A bomb disposal robot's gripper has two aluminium jaws, and each has a flat land of 26 × 50 mm on either side of a V-notch. The lands need a glued-on lining that holds smooth, wet or oily objects of up to 10 kg without marking them. The jaws press with 300 N, sometimes on a single land. The linings meet face to face when the jaws close, and are replaced when worn. With four in each robot, 160 are used a year.

The lining has to grip and give a little. Nitrile rubber does both on a dry object, and stands the oil and fuel that may be on it. At 3 mm thick it yields round small edges but doesn't roll sideways under load.

Oil is the weak spot. An object of 10 kg weighs 98 N and hangs between two faces pressed with 300 N, so it needs a friction coefficient of 98 / (2 × 300) = 0.16. On a smooth oily object an unbroken rubber face rides on the film, and the coefficient can fall to about 0.1, which holds only 6 kg. Such a pad could therefore drop a 10 kg object. So the face has grooves 1 mm wide and 1 mm deep, every 5 mm both ways, which run out at the pad's edges and let the film out. That they let out enough is still to be shown: gripped with 300 N, a smooth oiled steel plate must withstand a pull of 200 N, twice the weight. Until it does, the gripper mustn't lift smooth oily objects by friction alone.

The pad is 25 × 49 mm, so on a land of 26 × 50 mm it stays 0.5 mm back from every edge and no lip stands out there to be peeled off. Its corners have a 2 mm radius for the same reason. If it were just as wide as the land, a small error in cutting or gluing would leave a lip at one side. Four grooves across the pad and nine along it leave (25 - 4) × (49 - 9) = 840 mm² of its face. If one land takes the whole 300 N, the pressure is 300 / 840 = 0.36 MPa, which is mild for rubber.

It is a rectangle cut by laser from sheet. A mould could form the grooves, but 160 small pieces a year wouldn't pay for it. The laser that cuts the outline engraves them as well.

The part in build123d (millimetres):

```python
"""Grip pad."""

from build123d import *

JAW_PLATE = (88, 14, 50)
GRIP_PAD_L = 25
GRIP_PAD_T = 3
GRIP_PAD_INSET = 0.5  # from each side of the jaw plate
GROOVE, GROOVE_PITCH = 1, 5  # width and depth alike; the grooves let oil out


def block(xs, ys, zs, radius=0, about=Axis.Z, mode=Mode.ADD):
    """A box between limits (one number: a centred size), with its edges along one axis rounded."""
    (x0, x1), (y0, y1), (z0, z1) = (sorted(v) if isinstance(v, tuple) else (-v / 2, v / 2) for v in (xs, ys, zs))
    box = Solid.make_box(x1 - x0, y1 - y0, z1 - z0, Plane((x0, y0, z0)))
    add(box.fillet(radius, box.edges().filter_by(about) if about else box.edges()) if radius else box, mode=mode)


length, width = GRIP_PAD_L, JAW_PLATE[2] - 2 * GRIP_PAD_INSET

with BuildPart() as pad:
    block(length, width, (0, GRIP_PAD_T), 2)  # glued on at z = 0
    with GridLocations(GROOVE_PITCH, GROOVE_PITCH, 4, 1):
        block(GROOVE, width, (GRIP_PAD_T - GROOVE, GRIP_PAD_T), mode=Mode.SUBTRACT)
    with GridLocations(GROOVE_PITCH, GROOVE_PITCH, 1, 9):
        block(length, GROOVE, (GRIP_PAD_T - GROOVE, GRIP_PAD_T), mode=Mode.SUBTRACT)

result = pad.part
```
